On a small crane bridge, the wheels on the front rail carry load but must not guide: the rear ones do that, and the spacing of the rails varies a little. The front rail is flat on top with a slot 6.2 mm wide and 6.1 mm deep along its middle, and the lands beside it are flat to 8.5 mm from the centre. The axle is 6 mm with a flat 0.5 mm deep, 15 mm above the rail. The wheel sits between two bearings whose inner faces are 18 mm apart and may touch only their inner rings, 8.2 mm across. Grip comes from two rubber rings of 24 mm bore and 2 mm cord. The wheel carries up to 15 N, transmits up to 8 N of drive and meets a rubber buffer at the end of travel. We need 80 a year, for indoor use.

Everything but one hole is round, so the wheel is turned in one piece from free-cutting 303 stainless. At about 75 g, its own weight adds a little grip.

The tread is 29 mm across and 14 mm wide. Two grooves, 5 mm either side of the middle, stretch the rubber rings to 26.6 mm. The rubber then stands 0.8 mm proud, and when the load flattens it by 0.3 mm the metal still clears the rail by 0.5 mm.

A middle rib, 34 mm across, dips 2 mm into the slot, so the wheel cannot wander off. It is only 4 mm wide, which leaves 1.1 mm of float on each side for the rails' spacing.

Hubs 8 mm across meet the inner rings only and leave 0.1 mm a side. A radial M3 hole through the rib takes a set screw onto the axle's flat. The drive torque is 8 N x 15 mm = 0.12 N m.

CAD program (FreeCAD, mm):

```python
"""Front wheel."""

import FreeCAD as App
import Part
from FreeCAD import Vector

SHAFT_D = 6
SHOULDER_D = 8
END_PLAY = 0.1
WHEEL_D, RIB_H, WHEEL_W = 30, 2, 14  # the rib runs in the runway's slot
FREE_RIB_W = 4  # the front wheels float, which takes up the tolerance of the span
TYRE, TYRE_Z, TREAD_CLEAR, TYRE_SAG = 2, 5, 0.5, 0.3  # two rubber rings grip for each wheel, and its load flattens them
FORK_GAP = 18
X = Vector(1, 0, 0)
Z = Vector(0, 0, 1)

LEAD_IN = 0.3


def wheel_outline(d, rib_w, hubs):
    """Radius and z round a wheel whose middle rib runs in a profile's slot; hubs: the shoulders that meet the bearings."""
    r, rib, w, b = d / 2 - TREAD_CLEAR, d / 2 + RIB_H, WHEEL_W / 2, SHAFT_D / 2
    halves = [[(b, w + hub - LEAD_IN), (b + LEAD_IN, w + hub)] + ([(SHOULDER_D / 2, w + hub), (SHOULDER_D / 2, w)] if hub else [])
              + [(r - LEAD_IN, w), (r, w - LEAD_IN), (r, rib_w / 2), (rib - LEAD_IN, rib_w / 2), (rib, rib_w / 2 - LEAD_IN)] for hub in hubs]
    return [(x, -z) for x, z in halves[0]] + halves[1][::-1]


BRIDGE_HUB = FORK_GAP / 2 - END_PLAY - WHEEL_W / 2
FRONT_WHEEL = wheel_outline(WHEEL_D, FREE_RIB_W, (BRIDGE_HUB, BRIDGE_HUB))


def turned(outline):
    points = [Vector(r, 0, z) for r, z in outline]
    section = Part.Face(Part.makePolygon(points + points[:1]))
    return section.revolve(Vector(0, 0, 0), Z, 360)


def set_screw_hole(z, reach):
    return Part.makeCylinder(1.5, reach, Vector(0, 0, z), X)


def wheel(outline):
    rib = max(r for r, z in outline)
    part = turned(outline)
    outer = rib - RIB_H + TYRE_SAG
    for side in (-1, 1):  # grooves for the tyres
        low, high = side * TYRE_Z - TYRE / 2, side * TYRE_Z + TYRE / 2
        part = part.cut(turned([(outer - TYRE, low), (outer, low), (outer, high), (outer - TYRE, high)]))
    return part.cut(set_screw_hole(0, rib + 1))


def make_front_wheel():
    return wheel(FRONT_WHEEL)


result = make_front_wheel()
Part.show(result)
```
